- Closes the floor and back of a pocket that hangs from a robot's front panel and houses an ultrasonic sensor. The pocket passes down through a notch in the chassis plate.
- Datum: the front panel's inner face; heights from the floor.
- Side ribs: 2 thick, inner faces 132 apart, 38.8 deep, lower edge at 50; they run on up past the chassis plate.
- Chassis plate: top at 103. Notch 144 wide, its rear edge 42.8 behind the datum.
- The panel has an 8 mm return at the plate's level, ending 6.8 behind the datum and starting 2 outside each rib.
- The sensor and its plug fill the first 18 mm.
- The body is lowered on to the plate, so the joint there must open.
- Mop water splashes from below; any that gets in must drain.
- 200 a year, painted with the welded body.

Water is the only real load, so I use 1.2 mm DC01, which welds well to panel and ribs. One laser-cut blank, bent to a Z, makes floor, back wall and rear flange without a seam between them.

The floor and wall are 132 mm wide and fit between the ribs. The flange widens into a collar 156 mm across, with two ears that run forward outside the ribs to the panel's return. Collar and return together cover three sides of the notch, but leave four small slots beside the ribs: 2 x 6.8 mm at the ends of the return and 2 x 2.2 mm at the ends of the upper bend. Splashes would come up through them, so they are filled with weld, over a copper bar, before painting. They end at least 1.8 mm inside the notch's edge, so the weld stays clear of the plate. The collar laps the plate by 6 mm. It only rests there, so the body can still be lifted off.

The ears stand beside the bends, which therefore need short tools. An 8 mm hole in the middle of the floor drains the pocket. A 3 mm hole would be too small: surface tension can hold 4 x 0.072 / 0.003 = 96 Pa, or about 10 mm of water, over it. At 8 mm it holds at most 4 x 0.072 / 0.008 = 36 Pa, or 3.7 mm. That counts from the hole's lower edge, 1.2 mm down, so at most 2.5 mm stays on the floor and is left to dry.

The model, in CadQuery:

```python
"""Chin cover. Floor and back of the chin (the pocket), between its ribs, and a collar that lands on the pan (the chassis plate) at the back and sides of the notch.

The origin is on the floor under the robot's middle, with Y toward the back and Z up; the panel's inner face, the brief's datum, is at y = -298.8.
"""

import cadquery as cq

BASE_L = 600
SKIN = 1.2
BEND_R = 1.6
HEM = 8
CHIN_W = 136
CHIN_DEEP = 40
RIB_Z = 50
RIB_T = 2
CHIN_PLAY, CHIN_LAP, CHIN_DRAIN = 4, 6, 8  # the chin goes down through a notch in the pan, which its cover laps; surface tension would hold water over a smaller drain
CASTOR_H = 100
PAN_T = 3
PAN_TOP = CASTOR_H + PAN_T

front, back, lap = SKIN - BASE_L / 2, CHIN_DEEP - BASE_L / 2, CHIN_PLAY + CHIN_LAP
outer_r = BEND_R + SKIN

collar_plane = cq.Workplane("XY", origin=(0, HEM - BASE_L / 2, PAN_TOP))
notch = collar_plane.box(
    CHIN_W, CHIN_DEEP - HEM + BEND_R + SKIN / 2, SKIN, centered=(True, False, False)
)
collar = (
    collar_plane.box(CHIN_W + 2 * lap, CHIN_DEEP + lap - HEM, SKIN, centered=(True, False, False))
    .edges("|Z and >Y")
    .fillet(4)
    .cut(notch)  # the slots left beside the ribs, here and at the panel's return, are filled with weld
)

# Section of the bent sheet: floor, back and lap on the pan
sheet = (
    cq.Workplane("YZ")
    .moveTo(front, RIB_Z)
    .lineTo(back - outer_r, RIB_Z)
    .tangentArcPoint((back, RIB_Z + outer_r), relative=False)
    .lineTo(back, PAN_TOP - BEND_R)
    .tangentArcPoint((back + BEND_R, PAN_TOP), relative=False)
    .lineTo(back + lap, PAN_TOP)
    .lineTo(back + lap, PAN_TOP + SKIN)
    .lineTo(back + BEND_R, PAN_TOP + SKIN)
    .tangentArcPoint((back - SKIN, PAN_TOP - BEND_R), relative=False)
    .lineTo(back - SKIN, RIB_Z + outer_r)
    .tangentArcPoint((back - outer_r, RIB_Z + SKIN), relative=False)
    .lineTo(front, RIB_Z + SKIN)
    .close()
    .extrude(CHIN_W / 2 - RIB_T, both=True)
)

drain = (
    cq.Workplane("XY", origin=(0, (front + back) / 2, RIB_Z))
    .circle(CHIN_DRAIN / 2)
    .extrude(SKIN)
)

result = collar.union(sheet).cut(drain)
```
